This pivot carries one side of a tilting head and brings the tilting torque into it. Distances run outward from the machine's middle plane.
- Head: a blind 28 mm bore from 87 to 124 mm, with a vertical 10 mm cross hole at 104 mm.
- Fixed bronze bush, bore 28.12 mm, from 125.5 to 148.5 mm.
- Gear sector's hub, bore 28 mm, from 149 to 194 mm, with a keyway for a key 8 mm wide and 7 mm high, straight below the axis and in the plane of the head's cross hole. It must be held on from its outer end.
- A guard's inner face is at 221 mm.
- Torque 215 N m, and 2.3 kN across the pivot at 180 mm from the gear teeth.
- Turns through 92 degrees, slowly. 300 a year.

All the tilting torque passes through this piece. In a 28 mm section 215 N m gives 50 MPa of torsion, and about 72 MPa where the cross hole weakens it. The gear's 2.3 kN, 43 mm beyond the middle of the bush, adds 46 MPa of bending. Turned C45 takes that without hardening, so one plain diameter of 27.98 mm serves the head, the bush and the hub.

It runs from 88 to 194 mm: 1 mm off the floor of the blind bore and flush with the end of the hub. A 10 mm cross hole at 104 mm takes a pin through the head's boss.

The keyseat is 8 mm wide, 4 mm deep and 40 mm long, all within the hub. The key's 32 mm of straight flank presses on the hub's 3 mm with about 160 MPa, which is why it uses nearly the whole hub. An M10 thread in the outer end takes a screw and washer that hold the hub, well short of the guard. The ends are chamfered 1 mm, and the piece is blackened.

The model, in FreeCAD:

```python
"""Far trunnion. Z runs outward from the machine's middle plane, and X points down."""

import math
import FreeCAD as App
import Part
from FreeCAD import Vector

X = Vector(1, 0, 0)
Z = Vector(0, 0, 1)


def steps(z, *rows, edge=0.5, bore=False):
    """A lathe profile of (diameter, z) from z upward through rows (diameter, end). Its ends and proud shoulders are chamfered."""
    points, way = [], -1 if bore else 1
    for k, (d, end) in enumerate(rows):
        low, high = (not 0 <= j < len(rows) or way * (d - rows[j][0]) >= 4 * edge for j in (k - 1, k + 1))
        points += [(d - way * 2 * edge, z), (d, z + edge)] if low else [(d, z)]
        points += [(d, end - edge), (d - way * 2 * edge, end)] if high else [(d, end)]
        z = end
    return points


SIDE_Y = 129
TRUNNION_D, TRUNNION_FLOOR, TRUNNION_PIN_Y, TRUNNION_PIN_D, TRUNNION_TAP = 28, 87, 104, 10, 16
TILT_Y = SIDE_Y + 51
KEY_8 = (8, 7, 40, 4)
SECTOR_KEY_Y = TILT_Y - 9
COARSE = {3: 0.5, 4: 0.7, 5: 0.8, 6: 1, 8: 1.25, 10: 1.5}
FAR_TRUNNION_END = TILT_Y + 14
FAR_TRUNNION = (steps(TRUNNION_FLOOR + 1, (TRUNNION_D - 0.02, FAR_TRUNNION_END), edge=1),)


def hole(d, start, way, depth):
    return Part.makeCylinder(d / 2, depth, start, way)


def blind_hole(d, start, way, depth):
    """A drilled hole that ends in the point of a 140 degree drill."""
    point = Part.makeCone(d / 2, 0, d / 2 * math.tan(math.radians(20)), start + way * depth, way)
    return hole(d, start, way, depth).fuse(point)


def tap_drill(m):
    return {8: 6.8}.get(m, m - COARSE[m])


def tapped_hole(m, start, way, depth):
    return hole(m, start, way, depth).fuse(blind_hole(tap_drill(m), start, way, depth + 3 * COARSE[m]))


def turned(outside, inside=None):
    """Revolves a profile of (diameter, z) about Z."""
    inside = inside or [(0, outside[0][1]), (0, outside[-1][1])]
    points = [Vector(d / 2, 0, z) for d, z in [*outside, *inside[::-1]]]
    return Part.Face(Part.makePolygon(points + points[:1])).revolve(Vector(0, 0, 0), Z, 360)


def keyseat(key, d, z):
    width, _, length, depth = key
    x, r = d / 2 - depth, width / 2
    low, high = z - length / 2 + r, z + length / 2 - r
    slot = Part.Wire([
        Part.LineSegment(Vector(x, r, low), Vector(x, r, high)).toShape(),
        Part.Arc(Vector(x, r, high), Vector(x, 0, high + r), Vector(x, -r, high)).toShape(),
        Part.LineSegment(Vector(x, -r, high), Vector(x, -r, low)).toShape(),
        Part.Arc(Vector(x, -r, low), Vector(x, 0, low - r), Vector(x, r, low)).toShape(),
    ])
    return Part.Face(slot).extrude(X * (depth + 1))


def trunnion(profile, pin_way):
    body = turned(*profile)
    body = body.cut(hole(TRUNNION_PIN_D, Z * TRUNNION_PIN_Y - pin_way * TRUNNION_D, pin_way, 2 * TRUNNION_D))
    return body.cut(tapped_hole(10, Vector(0, 0, profile[0][-1][1]), Z * -1, TRUNNION_TAP))


pin = trunnion(FAR_TRUNNION, X)
pin = pin.cut(keyseat(KEY_8, TRUNNION_D, SECTOR_KEY_Y))

result = pin.removeSplitter()
Part.show(result)
```
